Our flush actuator sees people by infrared. This part holds two emitters and a receiver on the circuit board, and must keep the emitters' light from reaching the receiver directly.

Datum: the board's front face, at the first emitter. Along one row the emitters are at 0 and 7.3 mm, indicator lamps at 14.6 and the receiver at 21.9. The first emitter leans 4 degrees away from the row, the second 4 degrees toward the lamps, and the receiver 7 degrees back toward the emitters. Each has a 3 mm lens, a 3.8 mm flange, 4.6 mm height over its seat, and leads 2.54 mm apart, side by side across the row, that are soldered through the board.

The board is 1.6 mm thick, with two 1.8 mm holes 3 mm to one side of the row, at 3.65 and 18.25. The window's pane is 6.1 mm in front of it, in a channel 10.2 mm wide that the part slides along. 40,000 a year.

Light is kept apart by putting each device in its own well in one black ABS block. The block is 5.7 mm high, so it ends 0.4 mm from the pane. That leaves little room for light to cross, yet the block can still slide past. At 8.6 mm wide it has 0.8 mm each side in the channel.

The floor of each well is a sloping seat, so the angles come from the mould and not from bending leads by hand. Slots under the seats let the leads through. The wells widen outward so that they don't clip the beams. The lamps have a plain flared opening.

Two 1.65 mm pegs pass through the board and are heat staked to 3 mm heads behind it. This takes no screws and no room on the front. Wells and pegs all lie along one pull of the mould.

The part in CadQuery (millimetres):

```python
"""Sensor holder. z = 0 is the board's front face, with the pane toward +z; the row runs along +y from the first emitter at y = 53.5."""

import cadquery as cq

BOARD_T = 1.6
SENSOR_Z, SENSOR_PITCH, HOLDER_W, HOLDER_H, SEAT_T = 53.5, 7.3, 8.6, 5.7, 1.1
SENSORS = [(0, SENSOR_Z + k * SENSOR_PITCH) for k in range(4)]  # two emitters, lamps, receiver
SENSOR_TILTS = {0: -4, 1: 4, 3: -7}
LEAD_PITCH = 2.54
HOLDER_PEGS = [(3, SENSOR_Z + k * SENSOR_PITCH) for k in (0.5, 2.5)]
PEG_D, PEG_HEAD_D, PEG_HEAD_H = 1.65, 3, 0.8


def aimed(k):
    """The seat of an emitter or the receiver in the holder."""
    x, y = SENSORS[k]
    tilt = cq.Location((x, y, -BOARD_T / 2), (1, 0, 0), -SENSOR_TILTS[k])
    return tilt * cq.Location((0, 0, BOARD_T / 2 + SEAT_T))


def holder_block():
    outline = (
        cq.Sketch()
        .rect(HOLDER_W, 3 * SENSOR_PITCH + HOLDER_W)
        .vertices()
        .fillet(3)
    )
    block = (
        cq.Workplane("XY", origin=(0, SENSOR_Z + 1.5 * SENSOR_PITCH, 0))
        .placeSketch(outline)
        .extrude(HOLDER_H, taper=1)
    )
    lamps = cq.Workplane("XY").pushPoints(SENSORS[2:3]).circle(4.5 / 2).extrude(HOLDER_H, taper=-3)
    block = block.cut(lamps)
    for k in SENSOR_TILTS:
        block = block.cut(cq.Workplane(obj=cq.Solid.makeCone(2.1, 2.95, 6).moved(aimed(k))))
    leads = (  # for the leads
        cq.Workplane("XY")
        .pushPoints([SENSORS[k] for k in SENSOR_TILTS])
        .slot2D(LEAD_PITCH + 1.3, 1.3)
        .extrude(2 * SEAT_T)
    )
    return block.cut(leads)


pegs = cq.Workplane("XY").pushPoints(HOLDER_PEGS).circle(PEG_D / 2).extrude(-BOARD_T)
heads = (  # heat staked behind the board
    cq.Workplane("XY", origin=(0, 0, -BOARD_T))
    .pushPoints(HOLDER_PEGS)
    .circle(PEG_HEAD_D / 2)
    .extrude(-PEG_HEAD_H)
)

result = holder_block().union(pegs).union(heads)
```
